An adjusting screw that sets how fast trapped air leaves a cylinder's end cushion.

Its bore in the cover, measured outward from the seat's edge:
- inward of the edge, a 4 mm passage, 12.5 mm deep
- a smooth 7 mm bore from the edge to 6 mm
- M8 × 1 thread from 6 to 18 mm
- a smooth 10 mm bore from 18 to 26.5 mm
- a circlip at 26.5 mm, with 4.8 mm free in its middle

Requirements:
- Air arrives between seat and thread, at up to 15 bar, and must not leak outward.
- Fully shut to fully open in about 2.5 turns, with fine control near shut.
- Set from outside with a 3 mm hexagon key, circlip in place. It must hold its setting under vibration and can't be screwed out.
- 3,000 a year, 0 to 60 °C.

Brass C360 turns cleanly and runs well in an aluminium thread, so the needle is turned and threaded from bar in one chucking, then drilled and broached for the key.

The cone grows from 2 to 5 mm over 7.5 mm. It closes the 4 mm seat where it is 4 mm thick, 5 mm from the tip. One turn back opens 2.4 mm²; 2.5 turns open 5.5 mm².

The length of 29 mm makes the circlip the outer stop. Shut, the head ends 24 mm from the seat's edge, which leaves 2.5 mm to the ring, or 2.5 turns.

The 9.85 mm head carries a groove 7.6 mm across for a 7.5 × 1.5 O-ring. In the 10 mm bore the ring is squeezed by 20%; it seals, and its friction holds the setting. The hexagon socket is 3 mm deep.

The model, in build123d:

```python
"""Cushion needle. Its tip is z = 0 and its head is up; when shut, the seat's edge is at z = 5."""

import math
from collections import namedtuple
from build123d import *

Thread = namedtuple("Thread", "d pitch core")
M8_FINE = Thread(8, 1, 7)
DRILL_POINT = 140
EDGE = 0.4  # edge break
SEAL_LEAD_ANGLE = 30  # where a seal enters
PILOT_BEYOND = 1
NEEDLE_BORE = 10
NEEDLE_TIP_D, NEEDLE_SHANK_D, NEEDLE_CONE = 2, 5, 7.5
NEEDLE_THREAD_Z, NEEDLE_HEAD_Z, NEEDLE_L = (12.5, 21.5), 23.5, 29
NEEDLE_HEAD_D, NEEDLE_NECK_D = NEEDLE_BORE - 0.15, 6.5
NEEDLE_GROOVE_D, NEEDLE_GROOVE_W, NEEDLE_GROOVE_Z = 7.6, 2, 25.5  # O-ring groove
NEEDLE_KEY, NEEDLE_KEY_DEPTH, NEEDLE_PILOT = 3.05, 3, 3.1  # for an ISO 2936 key of 3, which turns clear of the circlip's lugs


def half_section(*points):
    """An outline of (radius, z), to revolve about z."""
    return Face(Wire.make_polygon([(r, 0, z) for r, z in points]))


def ring_section(inner_d, outer_d, z0, z1):
    return half_section((inner_d / 2, z0), (outer_d / 2, z0), (outer_d / 2, z1), (inner_d / 2, z1))


def ramp(across, angle=SEAL_LEAD_ANGLE):
    """Length of a seal's lead-in."""
    return across / math.tan(math.radians(angle))


def tip(d):
    """Length of a drill's point."""
    return d / 2 / math.tan(math.radians(DRILL_POINT / 2))


def hole(*steps, mouth=0.0, pointed=False, for_seal=False):
    """Cuts a hole of (diameter, depth) steps at the current locations, with a chamfered mouth."""
    top = ramp(mouth) if for_seal else mouth
    points = [(0, 0)] + ([(steps[0][0] / 2 + mouth, 0)] if mouth else [])
    for d, depth in steps:
        points += [(d / 2, -top), (d / 2, -depth)]
        top = depth
    points.append((0, -top - (tip(steps[-1][0]) if pointed else 0)))
    add(Solid.revolve(half_section(*points), 360, Axis.Z), mode=Mode.SUBTRACT)


def hexagon(across_flats, z):
    with BuildSketch(Plane.XY.offset(z)) as sketch:
        RegularPolygon(across_flats / 2, 6, major_radius=False)
    return sketch.sketch


def needle_outside():
    shank, thread, head, neck = NEEDLE_SHANK_D / 2, M8_FINE.d / 2, NEEDLE_HEAD_D / 2, NEEDLE_NECK_D / 2
    (t0, t1), start = NEEDLE_THREAD_Z, thread - neck
    return [(NEEDLE_TIP_D / 2, 0), (shank, NEEDLE_CONE), (shank, t0), (neck, t0), (thread, t0 + start), (thread, t1), (neck, t1), (neck, NEEDLE_HEAD_Z),
            (head - EDGE, NEEDLE_HEAD_Z), (head, NEEDLE_HEAD_Z + EDGE), (head, NEEDLE_L)]


with BuildPart() as needle:
    revolve(half_section((0, 0), *needle_outside(), (0, NEEDLE_L)), Axis.Z)
    revolve(ring_section(NEEDLE_GROOVE_D, NEEDLE_BORE, NEEDLE_GROOVE_Z - NEEDLE_GROOVE_W / 2, NEEDLE_GROOVE_Z + NEEDLE_GROOVE_W / 2), Axis.Z, mode=Mode.SUBTRACT)
    with Locations((0, 0, NEEDLE_L)):
        hole((NEEDLE_PILOT, NEEDLE_KEY_DEPTH + PILOT_BEYOND), mouth=EDGE, pointed=True)
    extrude(hexagon(NEEDLE_KEY, NEEDLE_L), -NEEDLE_KEY_DEPTH, mode=Mode.SUBTRACT)

result = needle.part
```
